- Locks a pipette's volume setting by closing a ring of four spring fingers on a shaft; finger and thumb turn it.
- Datum: the top of the fixed sleeve it screws into. The sleeve is threaded M18 × 2 for 19 mm, then 15.6 mm in bore.
- The fingers' outside is a 15° cone, 10.4 mm across at its top, 22.4 mm below the datum, and widening downward. They need at least 0.05 mm of radial movement.
- Lock to free: at most a quarter turn, ended by a fixed 2 mm pin, 26.8 mm down, whose inner end is 6.45 mm straight behind the axis.
- The plunger's stem, 12.4 mm across at its top and 11.9 mm at its foot, slides in from above, down to 20.5 mm below the datum. Its 21 mm head comes down to 10 mm above the datum.
- Another button's flat face stands 13 mm behind the axis.
- Torque: 300 N mm. Quantity: 30,000 a year.

A hollow screw with a cone inside does the whole job. Sixty degrees on the 2 mm pitch moves it 0.33 mm; times tan 15° that closes the fingers 0.09 mm, more than the 0.05 mm asked. The thread's slope is only about 2°, so friction holds it locked.

Glass-filled PBT keeps the thread and cone stiff under load. The knob is injection moulded, parted under its flange, with two jaws for the thread.

- The M18 thread is 18 mm long. Below it a thin skirt, 15.2 to 15.4 mm across, carries the cone down to the fingers.
- A notch in the skirt's foot meets the pin 60° from locked. It has as much room on the other side, so the cone, not the pin, ends the locking turn.
- Two wings reach 14 mm from the axis: 300 N mm is about 12.5 N on each at 12 mm. Turned to free, one comes back to 12.4 mm, just clear of the other button.
- Locked, they end 8 mm above the datum, 2 mm under the plunger's head; turned to free, 1.7 mm under it.

The model, in OpenSCAD:

```openscad
// Lock knob: a hollow screw whose shallow cone closes the spring fingers. z points up, with the brief's datum at z = 103 (TOP); -x is behind the axis. Cone and thread are greased, the shaft that the fingers grip is dry.

$fn = 96;
eps = 0.01;

LEAD = 0.8;
TOP_STOP = 21;
UNLOCK = 60;
WALL = 2;
TOP = 103;
SEAT_Z = 16.5;
BOSS_H = 6.6;
STOP_FLANGE = 2;
STOP_DROP = 4.5;
STOP_H = 9;
PULL_T = 2;
PULL_GAP = 0.8;
CIRCLIP_T = 0.8;
CIRCLIP_Z = 0.6;
STOP_Z = SEAT_Z - STOP_FLANGE;
HOLDER_Z = STOP_Z - STOP_DROP;
ZERO_Z = HOLDER_Z + STOP_H;
CEILING_Z = ZERO_Z + TOP_STOP * LEAD + PULL_T + PULL_GAP + CIRCLIP_Z + CIRCLIP_T;
PLATE_Z = CEILING_Z + WALL;
WHEEL_Z = PLATE_Z + BOSS_H;
WHEEL_H = 7.5;
END_FLOAT = 0.25;
SLEEVE_Z = WHEEL_Z + 3 * WHEEL_H + END_FLOAT;
SLEEVE_FLOOR = 2;
KNOB_D = 18;
CONE_R = 5.2;
CONE_SLOPE = tan(15);
KNOB_THREAD_Z = TOP - KNOB_D;
COLLET_H = 7.2;
KNOB_Z = TOP + 0.5;
KNOB_R = 11.5;
WING_R = 14;
WING_W = 3.6;
WING_H = 7.5;
WING_TAPER = 1;
WING_FILLET = 1.2;
COLLET_Z = SLEEVE_Z + SLEEVE_FLOOR;
PIN_D = 2;
BUTTON_R = 6.2;

cone = COLLET_Z + COLLET_H;
grip_r = CONE_R - 0.03;
bore = BUTTON_R + 0.25;
foot = COLLET_Z + 1.9;

function polar(r, degrees) = [r * cos(degrees), r * sin(degrees)];

module body() {
    rotate_extrude()
        polygon([
            [grip_r + 3.5 * CONE_SLOPE, cone - 3.5],
            [6.4, foot],
            [7.6, foot],
            [7.72, KNOB_THREAD_Z],
            [KNOB_D / 2, KNOB_THREAD_Z],
            [KNOB_D / 2, KNOB_Z],
            [KNOB_R, KNOB_Z],
            [KNOB_R - 0.02, KNOB_Z + 1],
            [8, KNOB_Z + 2.5],
            [bore, KNOB_Z + 2.5],
            [bore - 0.24, cone + 0.9],
            [grip_r - 0.4 * CONE_SLOPE, cone + 0.4]
        ]);
}

// notch for the stop pin, with as much room past locked
module notch() {
    translate([0, 0, foot - eps])
        linear_extrude(2.6 + eps)
            offset(r = PIN_D / 2)
                polygon([
                    [0, 0],
                    polar(KNOB_D, 180 - UNLOCK),
                    polar(KNOB_D, 180),
                    polar(KNOB_D, 180 + UNLOCK)
                ]);
}

// one tapered, round-ended post with a filleted top
module wing_end() {
    r = WING_W / 2;
    arc_z = WING_H - WING_FILLET;
    arc_r = r - arc_z * tan(WING_TAPER) - WING_FILLET / cos(WING_TAPER);
    steps = 24;
    rotate_extrude()
        polygon(concat(
            [[0, 0], [r, 0]],
            [for (i = [0 : steps])
                [arc_r, arc_z] + polar(WING_FILLET, WING_TAPER + (90 - WING_TAPER) * i / steps)],
            [[0, WING_H]]
        ));
}

module wing() {
    hull()
        for (y = [8 + WING_W / 2, WING_R - WING_W / 2])
            translate([0, y, KNOB_Z])
                wing_end();
}

module knob() {
    difference() {
        body();
        notch();
    }
    for (turn = [0, 180])
        rotate([0, 0, turn])
            wing();
}

knob();
```
